A control transformer needs its 24 V output winding, with a 12 V tap. It delivers 50 VA at 24 V, or 25 VA at the tap, so 2.1 A flows continuously either way. To cover the sag under load, it should stand at 26.2 V unloaded; the core gives 0.437 V a turn. Current density may reach 3.5 A/mm², and the coil must stay under 120 °C.

It is the outermost winding. The insulated coil beneath it measures 55.7 x 70.4 mm. The former's flanges are 44.3 mm apart, less a 6.6 mm tape margin at each. At the front, the tightest side, there is 2.15 mm of build.

Every lead must leave at the top edge, at the rear. Seen from behind, the terminals stand 3.75, 11.25 and 18.75 mm right of centre, with 12 V in the middle. Plan for 20,000 windings a year.

26.2/0.437 gives 60 turns, with the tap at 30. Copper wire of 0.90 mm has 0.636 mm², so 2.1 A makes 3.3 A/mm².

The length between the margins is 31.1 mm. Thirty turns of this wire, 0.959 mm over its enamel, take 28.8 mm, so two layers hold all 60. With 0.05 mm film between them the build is 2.0 mm, and I allow 2.1 mm. Wire of 1.0 mm, about 1.06 mm over its enamel, would need 31.8 mm a layer and spill into a third, for which there is no room.

Wound as a single wire, the first layer would end at the bottom edge, and so would the 12 V tap. Instead, two wires are laid side by side, each going down for 15 turns and back up for 15. All four ends then finish at the top. The end of one half and the start of the other meet in series at the 12 V terminal.

CAD program (CadQuery, mm):

```python
"""Low voltage winding."""

import cadquery as cq

CORE_W, STACK = 96, 46
LEG = CORE_W / 6
TONGUE = 2 * LEG
BOBBIN_L, BORE_PLAY, TUBE_WALL, TUBE_R = 47.5, 0.5, 1.4, 1.5
BORE_W, BORE_D = TONGUE + BORE_PLAY, STACK + BORE_PLAY
TUBE_W, TUBE_D = BORE_W + 2 * TUBE_WALL, BORE_D + 2 * TUBE_WALL
FLANGE_T = 1.6
LOW = (10.2, 12.3)
TAP_ROOM = 0.7  # at the front, where two taped leads cross the primary's last layer
BOW = 1.1
COIL_H = BOBBIN_L - 2 * FLANGE_T
MARGIN = 6.6


def coil_block(build, height):
    return (
        cq.Workplane("XY", origin=(0, -TAP_ROOM / 2, 0))
        .box(TUBE_W + 2 * build, TUBE_D + 2 * build + TAP_ROOM, height)
        .edges("|Z")
        .fillet(TUBE_R + BOW * build)
    )


def coil_layer(inside, outside, height):
    return coil_block(outside, height).cut(coil_block(inside, height))


result = coil_layer(*LOW, COIL_H - 2 * MARGIN)
```
